A child's two-wheeled robot, 0.85 kg loaded, needs a body that joins all its units and offers 4.2 mm holes on an 8 mm grid for rebuilding; 20,000 are needed a year. Measured from the middle of its top face's front edge (x sideways, y rearward, z up), a controller stack is held by four M4 screws driven from above at x ±32, y 4 and 100, reaching z −3; a head takes M4 screws at x ±8, y −3, z −23, and side plates take them at x ±45.5, y 52, z −15 and −31. Two gear motors lie inside with outer faces at x ±44 and shafts at y 108, z −23, each held by two M3 screws 17.5 mm apart, 20.6 mm ahead of the shaft, and a 4 mm pip 11 mm ahead, while wheel hubs 9.4 mm across begin at x ±46.5.

Every neighbour bolts to a flat face, so one folded sheet does the job: a deck, two side walls, and a front wall with a turned-in lip. I choose 5052-H32, 1.5 mm thick, which bends well and keeps hard edges on holes that children use again and again. With the motors against the walls' inner faces, 1 mm remains between wall and hub.

The rear of each wall steps up to 6 mm above the shaft, clear of the hub's 4.7 mm radius, so the shaft needs no hole. Screws driven from above want threads. Collars 1.3 mm deep under the deck make 2.8 mm with the sheet, four turns of M4.

At 20,000 a year a stamping die with bending stations pays. The deck's outermost columns of holes end 0.4 mm from the side bends and would be pulled oval, so they are drilled after bending. The deck also has a 56 x 72 mm window.

The model, in build123d:

```python
"""Chassis."""

import math
from build123d import *

GRID, HOLE_D, M4, M3_HOLE_D = 8, 4.2, 4, 3.2
SHEET, BEND_R, CORNER_R = 1.5, 1.5, 2
BEND = SHEET + BEND_R
DECK_L, DECK_HALF, WALL_DEPTH = 120, 42.5, 36.5
ROWS = (15, 23, 31)  # depths of the walls' rows of holes
WINDOW = (56, 72)
FRONT_W, FRONT_DEPTH, LIP_L = 60, 35, 8.5
KEYHOLE_Y, KEYHOLE_D, KEYHOLE_SLOT = (20, 60), 13, 6
WALL_HOLES = [(4, 0), (12, 0), (28, 0), (40, 0), (68, 0), (76, 0), (4, 1), (48, 1), (12, 2), (28, 2), (40, 2), (68, 2), (76, 2)]  # y, row
WALL_CHAMFER = 12
HOOK_SLOT_Y, HOOK_SLOT = 76, (4, 5)
SHAFT_NOTCH = 6  # the wall steps up over the motor's shaft
AXLE_Y = 108
CASE_SCREWS = [(x, y) for y in (4, 100) for x in (32, -32)]
COLLAR_H = 1.3  # tapped collars under the deck take the case screws
WING_SCREW_Y = 52
MOTOR_SCREW = 20.6
MOTOR_SCREW_PITCH = 17.5
PIP_Y = 11


def outline(corners, holes=()):
    """A face through corners (x, y) or (x, y, radius), less round holes (x, y, d)."""
    area = sum(a[0] * b[1] - b[0] * a[1] for a, b in zip(corners, [*corners[1:], corners[0]]))
    with BuildSketch() as face:
        Polygon(*[c[:2] for c in corners[::1 if area > 0 else -1]], align=None)
        for x, y, radius in (c for c in corners if len(c) > 2):
            fillet(face.vertices().sort_by_distance((x, y, 0))[0], radius)
        for d in sorted({h[2] for h in holes}):
            with Locations(*[h[:2] for h in holes if h[2] == d]):
                Circle(d / 2, mode=Mode.SUBTRACT)
    return face.sketch


def both_sides(half):
    """The corners of a symmetric outline from those of its +x half."""
    return [*half, *[(-c[0], *c[1:]) for c in half[::-1]]]


def steps(count, middle=0):
    return [middle + (k - (count - 1) / 2) * GRID for k in range(count)]


def edge_of(panel, at, way):
    """The plane at a panel's edge whose y axis leaves the panel along way."""
    heading = panel.x_dir * way[0] + panel.y_dir * way[1]
    return Plane(panel.from_local_coords((*at, 0)), heading.cross(panel.z_dir), panel.z_dir)


def bend_axis(edge, angle, radius, t):
    return Axis(edge.origin + edge.z_dir * (t + radius if angle > 0 else -radius), edge.x_dir * math.copysign(1, angle))


def past_bend(edge, angle, radius=BEND_R, t=SHEET):
    axis = bend_axis(edge, angle, radius, t)
    turn = Axis((0, 0, 0), axis.direction)
    return Plane(axis.position + (edge.origin - axis.position).rotate(turn, abs(angle)), edge.x_dir, edge.z_dir.rotate(turn, abs(angle)))


def fold(edge, width, angle, radius=BEND_R, t=SHEET):
    """Adds a bend at a panel's edge, toward +z if the angle is positive, and gives the plane of the next panel."""
    section = Face.make_rect(width, t, Plane(edge.origin + edge.z_dir * t / 2, edge.x_dir, edge.y_dir))
    add(Solid.revolve(section, abs(angle), bend_axis(edge, angle, radius, t)))
    return past_bend(edge, angle, radius, t)


def panel(plane, sketch, t=SHEET):
    extrude(plane * sketch, t, dir=plane.z_dir)


def tab(width, length, holes):
    return outline(both_sides([(width / 2, 0), (width / 2, length, CORNER_R)]), holes)


DECK_PLANE = Plane((0, 0, -SHEET), (1, 0, 0), (0, 0, 1))


def deck_sketch():
    rows, columns = steps(15, DECK_L / 2), steps(11)
    spots = {(x, y) for x in columns for y in (*rows[:2], *rows[-2:])} | {(x, y) for x in (columns[0], columns[-1]) for y in rows}
    spots |= {(x, y) for x in (columns[1], columns[-2]) for y in (rows[2], rows[-3])}
    with BuildSketch() as deck:
        add(outline(both_sides([(DECK_HALF, 0), (DECK_HALF, DECK_L)]), [(*p, M4 if p in CASE_SCREWS else HOLE_D) for p in sorted(spots)]))
        with Locations((0, DECK_L / 2)):
            RectangleRounded(*WINDOW, CORNER_R, mode=Mode.SUBTRACT)
    return deck.sketch


def wall_sketch():
    """The right side wall: x runs rearward from its middle, y down from the deck."""
    motor = AXLE_Y - MOTOR_SCREW
    holes = [(y, ROWS[row], HOLE_D) for y, row in WALL_HOLES] + [(WING_SCREW_Y, z, HOLE_D) for z in ROWS[::2]]
    holes += [(motor, ROWS[1] + s * MOTOR_SCREW_PITCH / 2, M3_HOLE_D) for s in (1, -1)] + [(AXLE_Y - PIP_Y, ROWS[1], HOLE_D)]
    slots = [c for y in KEYHOLE_Y for c in ((y + KEYHOLE_SLOT / 2, WALL_DEPTH, CORNER_R), (y + KEYHOLE_SLOT / 2, ROWS[1]),
                                           (y - KEYHOLE_SLOT / 2, ROWS[1]), (y - KEYHOLE_SLOT / 2, WALL_DEPTH, CORNER_R))[::-1]]
    corners = [(0, BEND), (0, WALL_DEPTH - WALL_CHAMFER, 3), (WALL_CHAMFER, WALL_DEPTH, 3), *slots,
               (AXLE_Y - SHAFT_NOTCH, WALL_DEPTH, CORNER_R), (AXLE_Y - SHAFT_NOTCH, ROWS[1] - SHAFT_NOTCH, 5),
               (DECK_L, ROWS[1] - SHAFT_NOTCH, 3), (DECK_L, BEND)]
    with BuildSketch() as wall:
        add(outline(corners, holes))
        with Locations(*[(y, ROWS[1]) for y in KEYHOLE_Y]):
            Circle(KEYHOLE_D / 2, mode=Mode.SUBTRACT)
        with Locations((KEYHOLE_Y[0] + GRID / 2, ROWS[1])):
            SlotCenterToCenter(GRID, HOLE_D, mode=Mode.SUBTRACT)
        with Locations((HOOK_SLOT_Y, ROWS[1])):
            RectangleRounded(*HOOK_SLOT, 0.8, mode=Mode.SUBTRACT)
    return Pos(-DECK_L / 2, -BEND) * wall.sketch


def make_chassis(fold=fold):
    front_l = FRONT_DEPTH - 2 * BEND
    wall = wall_sketch()
    walls = {-1: wall, 1: mirror(wall, Plane.YZ)}
    with BuildPart() as chassis:
        panel(DECK_PLANE, deck_sketch())
        with BuildSketch(DECK_PLANE), Locations(*CASE_SCREWS):
            Circle((M4 + SHEET) / 2)
            Circle(M4 / 2, mode=Mode.SUBTRACT)
        extrude(amount=-COLLAR_H)
        for side, sketch in walls.items():
            panel(fold(edge_of(DECK_PLANE, (side * DECK_HALF, DECK_L / 2), (side, 0)), DECK_L, -90), sketch)
        front = fold(edge_of(DECK_PLANE, (0, 0), (0, -1)), FRONT_W, -90)
        panel(front, outline(both_sides([(FRONT_W / 2, 0), (FRONT_W / 2, front_l)]), [(x, z - BEND, HOLE_D) for x in steps(7) for z in ROWS[:2]]))
        lip = fold(edge_of(front, (0, front_l), (0, 1)), FRONT_W, -90)
        panel(lip, tab(FRONT_W, LIP_L, [(x, GRID / 2, HOLE_D) for x in steps(7)]))
    return chassis.part


result = make_chassis()
```
